This part joins the two halves of an instrument case from inside, one on each side, and holds the end panels. One design for both sides would help; 600 are needed a year.

Datum for the right side: y from the case's rear edge, z from its underside, depth inward from the wall's inner face.

The wall is 2 mm sheet, split at z 20 and flat only above z 12. M3 x 8 screws come through it at y 31, 120 and 209, at z 15 and z 35. The end panels' inner faces are at y 7 and y 233; each is held by an M3 screw 5 mm inward at z 15, reaching 5 mm past the panel. On the right side only, a transformer bracket takes M3 screws at y 48 and 80, z 24 and 36.

Other parts begin 9.5 mm from the wall. A panel screw may see 54 N, the bracket 38 N. The walls and end panels are powder-coated and earthed through leads and studs of their own, so the part carries no earth current for them. The bracket is bare and earthed.

Flat bar does this without any forming: 30 x 8 mm aluminium 6063-T6, sawn to 226 mm to fit between the panels, then drilled and tapped in a jig. It stays bare, so that the bracket earths the right rail. Powder lies between the rail and the case, so neither rail may stand in for an earth lead.

8 mm fits the 9.5 mm of room. The wall screws get 6 mm of thread, twice their diameter. The lower edge must sit at z 12, where the wall turns flat, so the lower row lies 3 mm above it and leaves 1.5 mm of metal under the thread. That is thin, but enough for 54 N.

The end holes are threaded 8 mm deep and drilled to 10 mm. The first cross hole is 24 mm from the end, so they don't meet.

The wall holes are symmetrical about the middle of the length. Turned half round, the same rail fits the left side, where the four bracket threads stay empty.

The model, in OpenSCAD:

```openscad
// Side rail. Origin at the lower edge of the face that lies on the wall, halfway along:
// y 120, z 12 in the case. Inward is -x.

$fn = 96;

WIDTH = 255;
DEPTH = 240;
SHEET = 2;
CORNER = 12;
PANEL = 3;
RECESS = 4;
WALL_X = WIDTH / 2 - SHEET;
SIDE_Y = [31, 120, 209];  // alike on the left side
SHELL_SCREW_Z = 15;
COVER_SCREW_Z = 35;
PANEL_SCREW_X = 120.5;
THREAD_L = 8;
BRACKET_SCREWS = [for (y = [48, 80], z = [24, 36]) [y, z]];
RAIL_L = DEPTH - 2 * (RECESS + PANEL);
RAIL_H = 30;
RAIL_T = 8;
RAIL_HOLES = [
    for (p = concat([for (y = SIDE_Y, z = [SHELL_SCREW_Z, COVER_SCREW_Z]) [y, z]], BRACKET_SCREWS))
        [p[0] - DEPTH / 2, p[1] - CORNER]
];
RAIL_END_HOLE = [PANEL_SCREW_X - WALL_X, SHELL_SCREW_Z - CORNER];
eps = 0.01;

// Blind hole down from the origin
module hole(r, depth) {
    translate([0, 0, -depth])
        cylinder(r = r, h = depth + eps);
}

module rail() {
    difference() {
        translate([-RAIL_T, -RAIL_L / 2, 0])
            cube([RAIL_T, RAIL_L, RAIL_H]);

        for (p = RAIL_HOLES)
            translate([-RAIL_T - eps, p[0], p[1]])
                rotate([0, 90, 0])
                    cylinder(r = 1.5, h = RAIL_T + 2 * eps);

        for (end = [-1, 1])
            translate([RAIL_END_HOLE[0], end * RAIL_L / 2, RAIL_END_HOLE[1]])
                rotate([-90 * end, 0, 0]) {
                    hole(1.5, THREAD_L);
                    hole(1.25, THREAD_L + 2);
                }
    }
}

rail();
```
